This piece turns a door latch from the tail of a lock; depths are from the lock's front face at the key slot. The tail runs from a 9.4 mm shoulder at 31.4 mm to 36.8 mm, 8 mm across with flats 5.2 mm apart, set 45° from the crank direction. An E-clip about 11 mm across enters its groove from the side at 34.7 mm. In front, the fixed barrel stands out from a wider neck that ends at 10.4 mm. It has lands 19.3 mm across at 19.2 mm depth, widening forward by 1° a side, and ribs of 9.4 mm radius ending at 24.3 mm; the ribs' flanks lie 62° either side of the return spring, and must stop the turn at 50°. The spring's legs span 24° about a line parallel to the flats, 45° anticlockwise from the crank seen from the front. They reach 9.26 mm radius and need pushing beyond 8 mm, for a fixed tongue stands between them from 7 to 8 mm radius and ends at 31 mm. The rear leg lies at 29.3 mm. At 15.3 mm radius a 2.7 mm pin, whose knurled end is 2.9 mm across and bites in the crank, carries a roller from 45 mm depth back, loaded with 65 N up to 52.7 mm. Everything must enter a 22.5 mm hole, notched to 25.2 mm across, and swing within 22 mm. Damp, −30 to +70 °C; 100,000 a year.

Tube, crank, stop and spring finger come out of one mould in glass-filled PA6. In zinc the piece would weigh about 25 g, against 5 g.

The tube is 22.3 mm across at most and passes the hole. Its mouth runs on the lands with 0.15 mm of play a side, which steadies the crank far better than the short grip on the tail. At 1 N m the flats press on the hole with about 50 MPa at their edges.

A finger 24° wide inside the bore, from 8.15 mm radius, pushes the spring's legs and meets the ribs after 50°. A ring on the bore's floor keeps the spring's rear leg forward.

A well open on the side away from the crank lets the E-clip in and cores the arm. The crank's tip has a 4.2 mm radius, so it swings to 19.5 mm. Its back is cored 2.8 mm deep, but stays solid round the pin. A window and a slit open the tube's side.

CAD program (FreeCAD, mm):

```python
"""Sleeve. Z is the lock's axis, zero at its front face; depths are negative z, and the crank points to +X."""

import FreeCAD as App
import Part
from FreeCAD import Vector
from math import acos, asin, cos, radians, sin, tan

DRAFT = 0.6
SLEEVE_DRAFT = 1
OPEN_DRAFT = 2
KEYWAY_ANGLE = -45  # from the crank
TAIL_D = 8
TAIL_FLATS = 5.2
TAIL_Z = -31.4
CLIP_D = 11
CLIP_Z = -34.7
FINGER_ARC = 24
FINGER_AT = KEYWAY_ANGLE + 90
SLEEVE_D, SLEEVE_BORE, SLEEVE_ZS, SEAM_Z, SEAM_STEP = 22.3, 19.9, (-10.6, -32.6), -25.5, 0.1  # the mould parts at the seam
WINDOW_W, WINDOW_Z, WINDOW_TOP, WINDOW_FLOOR = 4.8, -17.8, -9, -0.6
SLIT_L, SLIT_W, SLIT_Z = 6, 1.4, -24.4
HUB_D, HUB_Z, HUB_R = 16.5, -35.8, 1.2
CRANK_FLAT, CRANK_ZS, CRANK_R, CRANK_TIP_R, CRANK_EDGE = 3, (-40.2, -44.8), 15.3, 4.2, 0.6
FINGER_D, CLIP_WELL, CLIP_PLAY, FIT, TAIL_FIT = 16.3, 8, 0.2, 0.15, 0.05
COIL_REST_DS, COIL_REST_H = (9.8, 12.8), 1.4  # a ring that keeps the return spring's leg well back from the tongue's tip
CORING_XS, CORING_WS, CORING_DEPTH = (4.5, 12), (17.2, 8.8), 2.8  # in the crank's back
PIN_D = 2.7
PIN_GRIP = 0.03


def slope(length, angle=DRAFT):
    return abs(length) * tan(radians(angle))


def polygon(points):
    return Part.makePolygon(points + points[:1])


def profile(points):
    """A face in the XZ plane from (x, z) points."""
    return Part.Face(polygon([Vector(x, 0, z) for x, z in points]))


def turned(*points):
    """A profile of (radius, z) points, revolved about Z."""
    return profile(points).revolve(Vector(0, 0, 0), Vector(0, 0, 1), 360)


def slab_across(*points):
    """A profile of (x, z) points, extruded along Y past both sides of the sleeve."""
    return profile(points).translated(Vector(0, -SLEEVE_D, 0)).extrude(Vector(0, 2 * SLEEVE_D, 0))


def loft(*sections):
    return Part.makeLoft(list(sections), True)


def corners(center, along, up):
    """The corners of a rectangle about its center, with two vectors for its sides."""
    return [center + along * (0.5 * i) + up * (0.5 * j) for i, j in ((-1, -1), (1, -1), (1, 1), (-1, 1))]


def rounded(points, radius, inset=0):
    """A convex outline with its corners rounded, then drawn in by the inset."""
    arcs = []
    for i, corner in enumerate(points):
        before = (points[i - 1] - corner).normalize()
        after = (points[(i + 1) % len(points)] - corner).normalize()
        half = before.getAngle(after) / 2
        center = corner + (before + after).normalize() * (radius / sin(half))
        tangent = radius / tan(half)
        spokes = (corner + before * tangent - center, corner - center, corner + after * tangent - center)
        arcs.append([center + spoke.normalize() * (radius - inset) for spoke in spokes])
    edges = []
    for arc, following in zip(arcs, arcs[1:] + arcs[:1]):
        edges.append(Part.Arc(*arc).toShape())
        edges.append(Part.LineSegment(arc[2], following[0]).toShape())
    return Part.Wire(edges)


def merged(shape):
    """The shape with its split faces joined, cones included."""
    unify = Part.ShapeUpgrade.UnifySameDomain(shape)
    unify.build()
    return unify.shape()


def sleeve_r(z):
    return SLEEVE_D / 2 - slope(z - SEAM_Z, SLEEVE_DRAFT) - SEAM_STEP * (z < SEAM_Z)


def window(x, z, length, width, reach=12, radius=0.3):
    flare = slope(reach, SLEEVE_DRAFT)
    points = corners(Vector(x, WINDOW_FLOOR, z), Vector(length, 0, 0), Vector(0, 0, width))
    near = rounded(points, radius)
    far = rounded(points, radius, -flare).translated(Vector(0, -reach, 0))
    return loft(near, far)


def windows():
    """The wide window over the housing's rib, and the slit behind it."""
    wide = window(WINDOW_TOP + SLEEVE_D / 2, WINDOW_Z, SLEEVE_D, WINDOW_W)
    return wide.fuse(window(0, SLIT_Z, SLIT_L, SLIT_W))


def clip_well(reach=20):
    # The way in for the E-clip, which also cores the arm
    height, width = CLIP_Z - CRANK_ZS[0] - 0.5, CLIP_D + 1
    top = CLIP_Z + CLIP_PLAY - slope(CLIP_WELL)
    flare = slope(reach)
    center = Vector(CLIP_WELL, 0, top - height / 2)
    return loft(
        polygon(corners(center, Vector(0, 0, height), Vector(0, width, 0))),
        polygon(corners(center - Vector(reach, 0, 0), Vector(0, 0, height + 2 * flare), Vector(0, width + 2 * flare, 0))),
    )


def crank_nook(reach=30):
    """The corner between the arm and the crank, whose face leans toward its tip."""
    face, rear = CRANK_ZS
    nook = slab_across(
        (CRANK_FLAT + 1, SEAM_Z),
        (CRANK_FLAT + 1, face),
        (reach, face - slope(reach, SLEEVE_DRAFT)),
        (reach, SEAM_Z),
    )
    return nook.cut(turned((0, rear), (sleeve_r(rear), rear), (SLEEVE_D / 2 - SEAM_STEP, SEAM_Z), (0, SEAM_Z)))


def tail_hole():
    length = TAIL_Z - HUB_Z
    radius, flats, flare = (TAIL_D + FIT) / 2, TAIL_FLATS + TAIL_FIT, slope(length)
    slab = loft(
        polygon(corners(Vector(0, 0, HUB_Z), Vector(flats, 0, 0), Vector(0, TAIL_D + 1, 0))),
        polygon(corners(Vector(0, 0, TAIL_Z), Vector(flats + 2 * flare, 0, 0), Vector(0, TAIL_D + 1, 0))),
    )
    hole = turned((0, HUB_Z), (radius, HUB_Z), (radius + flare, TAIL_Z), (0, TAIL_Z)).common(slab)
    return hole.rotated(Vector(0, 0, 0), Vector(0, 0, 1), KEYWAY_ANGLE)


def finger_section(z, inset=0):
    inner, outer = FINGER_D / 2 + inset, SLEEVE_D / 2

    def point(radius, side):
        angle = radians(FINGER_AT) + side * (radians(FINGER_ARC / 2) - asin(inset / radius))
        return Vector(radius * cos(angle), radius * sin(angle), z)

    return Part.Wire([
        Part.Arc(point(inner, -1), point(inner, 0), point(inner, 1)).toShape(),
        Part.LineSegment(point(inner, 1), point(outer, 1)).toShape(),
        Part.LineSegment(point(outer, 1), point(outer, -1)).toShape(),
        Part.LineSegment(point(outer, -1), point(inner, -1)).toShape(),
    ])


def sleeve_bore():
    # The finger that stands in the bore works the return spring and meets the stops
    mouth = SLEEVE_ZS[0]
    flare = slope(mouth - TAIL_Z, SLEEVE_DRAFT)
    rest_in, rest_out = (d / 2 for d in COIL_REST_DS)
    rest_z, rest_slope = TAIL_Z + COIL_REST_H, slope(COIL_REST_H, OPEN_DRAFT)
    bore = turned(
        (0, TAIL_Z),
        (rest_in, TAIL_Z),
        (rest_in + rest_slope, rest_z),
        (rest_out - rest_slope, rest_z),
        (rest_out, TAIL_Z),
        (SLEEVE_BORE / 2 - flare, TAIL_Z),
        (SLEEVE_BORE / 2, mouth),
        (0, mouth),
    )
    return bore.cut(loft(finger_section(TAIL_Z), finger_section(mouth, flare)))


def crank_section(z, inset=0):
    root_r = sleeve_r(CRANK_ZS[0])
    flank = acos((root_r - CRANK_TIP_R) / CRANK_R)
    tip, root = CRANK_TIP_R - inset, root_r - inset
    tip_start = Vector(CRANK_R + tip * cos(flank), -tip * sin(flank), z)
    tip_end = Vector(CRANK_R + tip * cos(flank), tip * sin(flank), z)
    root_start = Vector(root * cos(flank), root * sin(flank), z)
    root_end = Vector(root * cos(flank), -root * sin(flank), z)
    return Part.Wire([
        Part.Arc(tip_start, Vector(CRANK_R + tip, 0, z), tip_end).toShape(),
        Part.LineSegment(tip_end, root_start).toShape(),
        Part.Arc(root_start, Vector(-root, 0, z), root_end).toShape(),
        Part.LineSegment(root_end, tip_start).toShape(),
    ])


(mouth, back), (face, rear) = SLEEVE_ZS, CRANK_ZS
sleeve = turned(
    (0, mouth),
    (0, face),
    (sleeve_r(face), face),
    (SLEEVE_D / 2 - SEAM_STEP, SEAM_Z),
    (SLEEVE_D / 2, SEAM_Z),
    (sleeve_r(mouth), mouth),
)
crank = loft(crank_section(face), crank_section(rear, slope(rear - face, OPEN_DRAFT)))

# the arm is what stays on the crank's side of the flat
below_flat = slab_across(
    (-SLEEVE_D, back),
    (-SLEEVE_D, rear),
    (CRANK_FLAT + slope(rear - back, SLEEVE_DRAFT), rear),
    (CRANK_FLAT, back),
)
sleeve = merged(sleeve.fuse(crank).cut(below_flat))


def on_rim(edge):
    center = edge.CenterOfMass
    if center.z < rear + 0.01:
        return True
    return edge.Curve.TypeId != "Part::GeomLine" and center.z < back + 0.1 and center.x < CRANK_FLAT + 0.5


sleeve = sleeve.makeFillet(CRANK_EDGE, [edge for edge in sleeve.Edges if on_rim(edge)])

hub = turned((0, back), (0, HUB_Z), (HUB_D / 2, HUB_Z), (HUB_D / 2 + 0.1, back))
hub = hub.makeFillet(HUB_R, [edge for edge in hub.Edges if edge.CenterOfMass.z < HUB_Z + 0.01])

(root_x, tip_x), (root_w, tip_w) = CORING_XS, CORING_WS
coring_outline = [
    Vector(root_x, -root_w / 2, rear),
    Vector(tip_x, -tip_w / 2, rear),
    Vector(tip_x, tip_w / 2, rear),
    Vector(root_x, root_w / 2, rear),
]
coring = loft(
    rounded(coring_outline, 1),
    rounded(coring_outline, 1, slope(CORING_DEPTH, OPEN_DRAFT)).translated(Vector(0, 0, CORING_DEPTH)),
)

pin_hole = Part.makeCylinder((PIN_D - PIN_GRIP) / 2, face - rear, Vector(CRANK_R, 0, rear))

result = sleeve.fuse(hub)
for tool in (coring, sleeve_bore(), windows(), clip_well(), crank_nook(), tail_hole(), pin_hole):
    result = result.cut(tool)
result = merged(result)
Part.show(result)
```
